- This part joins a leg's link to the output bearing of a robot joint, and turns with both.
- Heights are from the joint's split plane, toward the output.
- Bearing: outer ring 86 across, 8 wide, from 6.2 to 14.2.
- A torque sensor's rim, 99.4 across, lies at 18.5. It has twelve M3 screws on a 92 circle, and its lip enters the ring to press on the bearing.
- Link: bore 104 up to 11, then 100. Up to twelve M3 radial screws come in at 5.5, at 15° and every 30° from there; the sensor's begin at 0°.
- Inside, up to the bearing, a fixed neck 75.6 across must stay free. A fixed face lies 0.3 below the split.
- Load: 100 N·m peak, and all bending of the leg.
- Dry rooms. Six a year.

The leg's bending must go from link to bearing without crossing the torque sensor. A short, stiff ring does that, turned from 7075 tube.

The spigot is 103.9 mm across and ends 11 mm from the split. There it steps to 99.4 mm, because the link narrows to 100. The bearing sits in an 86 mm bore against a shoulder with an 81 mm bore, which clears the fixed neck by 2.7 mm. The bore runs on above the bearing, so the sensor's lip can enter and clamp it.

Twelve M3 threads take the sensor. At 100 N·m they share 100 / 0.046 = 2,170 N, about 180 N each. The radial threads are blind and 6.8 mm deep, so no drill breaks into the bearing's seat, and they stand midway between the others. The lower face starts 0.3 mm above the split, which leaves a 0.6 mm running gap.

The part in build123d (millimetres):

```python
"""Output ring M."""

import math
from dataclasses import dataclass
from functools import cache
from build123d import *

SLIP = 0.1  # a spigot's clearance in a milled bore, off its diameter
EDGE = 0.3  # lead-in on every turned edge
PITCH = {3: 0.5, 4: 0.7, 5: 0.8, 6: 1.0, 8: 1.25}
SPLIT = 0.3  # housing and output ring, each from the split
FLANGE = 11  # length of the spigots that take the links
ROW = 5.5  # the rows of radial screws, from the split
ROW_TAP = 6.8
SHIELD_Z = -9.5  # front of the motor's bearing shield
ROLLER_BORE, ROLLER_OD, ROLLER_B = 70, 86, 8  # every joint's crossed roller bearing: its C0 is twice the 6.6 kN that a hard landing asks at hip or ankle roll
NUT_H = 3.8
BALL_BEARING = (20, 27, 4)  # 6704, with the clearance C3 for its pressed rings
TUBE_BOSS = (18, 5)
TUBE_COLLAR = 1.2
BRAKE_H = 11
BRAKE_POSTS = 15.5
ENCODER_GAP = 0.5  # the ring runs so far behind the brake
BOARD_T = 1.6
BOARD_GAP = 7
POT_H = 5
RIM_SCREWS = 6


@dataclass(frozen=True)
class Gear:
    """A hollow strain wave cup set"""

    size: int
    od: float
    width: float
    pcd: float
    screw: int
    screw_length: int
    lift: float  # the circular spline, over the bearing shield
    cup: float  # from the circular spline's seat to the output face
    boss: float
    boss_t: float
    boss_pcd: float
    boss_screw: int
    boss_screw_length: int
    hub_rise: float  # the sensor's hub stands so far over its rim, and gives those screws their thread
    shield_t: float
    sensor_t: float

    teeth_d = property(lambda g: 2.54 * g.size)
    seat = property(lambda g: SHIELD_Z + g.lift + g.width)
    face = property(lambda g: g.seat + g.cup)
    sensor_z = property(lambda g: g.face - 1)
    top = property(lambda g: g.sensor_z + g.sensor_t)
    nut_z = property(lambda g: g.sensor_z - 0.5 - NUT_H)
    bearing_z = property(lambda g: g.nut_z - ROLLER_B)
    shield_d = property(lambda g: g.od + 2)
    motor_z = property(lambda g: SHIELD_Z - g.shield_t)
    hub_z = property(lambda g: g.motor_z + BALL_BEARING[2])  # where the wave generator meets the front bearing
    gauge_r = property(lambda g: g.boss / 2 + 7)  # at the spokes' roots, where they bend most
    gauge_z = property(lambda g: g.sensor_z + g.sensor_t / 2)
    hub_d = property(lambda g: g.boss_pcd + 2 * g.boss_screw)
    hub_top = property(lambda g: g.top + g.hub_rise)
    boss_z = property(lambda g: g.top + TUBE_BOSS[1])
    mouth = property(lambda g: g.boss_z + TUBE_COLLAR)  # the cable tube's front end


@dataclass(frozen=True)
class Drive:
    """One size of drive unit"""

    tag: str
    gear: Gear
    spigot: float
    row: int  # radial screws
    rim: float  # torque sensor
    rim_pcd: float
    rim_screw: int
    spoke: float
    flange_pcd: float
    flange_screw: int
    stator: float
    stack: float
    coils: float  # length over the windings
    air_d: float
    rotor_bore: float
    back_wall: float
    brake_d: float
    disc_d: float  # the brake's disc, whose linings reach out between its plate and armature
    face_mounted: bool  # its link is screwed to the sensor's face, not round the output ring

    stack_z = property(lambda d: d.gear.motor_z - 1 - (d.coils + d.stack) / 2)  # the stack's rear face
    wall_z = property(lambda d: d.gear.motor_z - d.coils - 2)
    back = property(lambda d: d.wall_z - d.back_wall)
    encoder_z = property(lambda d: d.back - BRAKE_H - ENCODER_GAP)
    board_z = property(lambda d: d.back - BRAKE_POSTS)
    board2_z = property(lambda d: d.board_z - BOARD_T - BOARD_GAP)
    end = property(lambda d: d.board2_z - BOARD_T - POT_H)
    motor_od = property(lambda d: d.gear.shield_d + 4)
    lead_r = property(lambda d: d.stator / 2 - 5)
    rim_screws = property(lambda d: RIM_SCREWS if d.face_mounted else 2 * RIM_SCREWS)
    rim_seat = property(lambda d: d.gear.top - (d.rim_screw + 0.2) * d.face_mounted)  # under a link their heads are sunk
    row_angles = property(lambda d: [15 + k * 360 / d.row for k in range(d.row)])


SIZE_20 = Gear(20, od=70, width=7.5, pcd=62, screw=3, screw_length=12, lift=0.2, cup=21.3, boss=32, boss_t=4.5, boss_pcd=24, boss_screw=5, boss_screw_length=12, hub_rise=2, shield_t=5, sensor_t=7)
MEDIUM = Drive("M", SIZE_20, spigot=104, row=12, rim=99.5, rim_pcd=92, rim_screw=3, spoke=9, flange_pcd=86, flange_screw=4, stator=70, stack=10, coils=20, air_d=51, rotor_bore=40, back_wall=6, brake_d=42, disc_d=33, face_mounted=False)
CUT = Mode.SUBTRACT


def polar(r, angle):
    return r * math.cos(math.radians(angle)), r * math.sin(math.radians(angle))


def circle_of(pcd, count, z=0.0, start=0.0, down=False):
    """Places on a bolt circle; their z points out of the face."""
    return [Pos(*polar(pcd / 2, start + k * 360 / count), z) * Rot(180 * down, 0, 0) for k in range(count)]


def radial(r, z, angles):
    """Places round a cylinder; their z points outward."""
    return [Rot(0, 0, a) * Pos(r, 0, z) * Rot(0, 90, 0) for a in angles]


def half_section(*corners, edge=EDGE):
    """The half section of a turned piece through corners (diameter, z), with its square outer corners chamfered."""
    points = [Vector(d / 2, 0, z) for d, z in corners]
    sense = sum(a.cross(b).Y for a, b in zip(points, points[1:] + points[:1]))
    out = []
    for a, b, c in zip(points[-1:] + points, points, points[1:] + points[:1]):
        into, onward = b - a, c - b
        outer = into.cross(onward).Y * sense > 0 and abs(into.normalized().dot(onward.normalized())) < 0.1
        if edge and outer and b.X > 0 and min(into.length, onward.length) > 2.2 * edge:
            out += [b - into.normalized() * edge, b + onward.normalized() * edge]
        else:
            out.append(b)
    return Face(Wire.make_polygon(out))


@cache
def tapped(size, depth):
    """A blind tapped hole with its drill's run-out and point; the mouth is the origin, and it goes toward -z."""
    core, floor = size - PITCH[size], -depth - round(1.6 * PITCH[size], 1)
    return Solid.revolve(half_section((0, 0.5), (size, 0.5), (size, -depth), (core, -depth), (core, floor), (0, floor - 0.3 * core), edge=0), 360, Axis.Z)


d = MEDIUM

g = d.gear
outside = [(d.rim - SLIP, SPLIT)] if d.face_mounted else [(d.spigot - SLIP, SPLIT), (d.spigot - SLIP, FLANGE), (d.rim - SLIP, FLANGE)]
inside = [(ROLLER_OD - 5, g.bearing_z - 2.7), (g.od + 10, g.bearing_z - 2.7), (g.od + 10, SPLIT)] if g.od > ROLLER_BORE else [(ROLLER_OD - 5, SPLIT)]
with BuildPart() as ring:
    revolve(half_section(*outside, (d.rim - SLIP, g.sensor_z), (ROLLER_OD, g.sensor_z), (ROLLER_OD, g.bearing_z), (ROLLER_OD - 5, g.bearing_z), *inside), Axis.Z)
    with Locations(circle_of(d.rim_pcd, d.rim_screws, g.sensor_z)):
        add(tapped(d.rim_screw, 7.5), mode=CUT)
    if d.face_mounted:
        with Locations(circle_of(d.rim_pcd, RIM_SCREWS, g.sensor_z, 30)):
            add(tapped(4, 9), mode=CUT)
    else:
        with Locations(radial(d.spigot / 2, ROW, d.row_angles)):
            add(tapped(3, ROW_TAP), mode=CUT)

result = ring.part
```
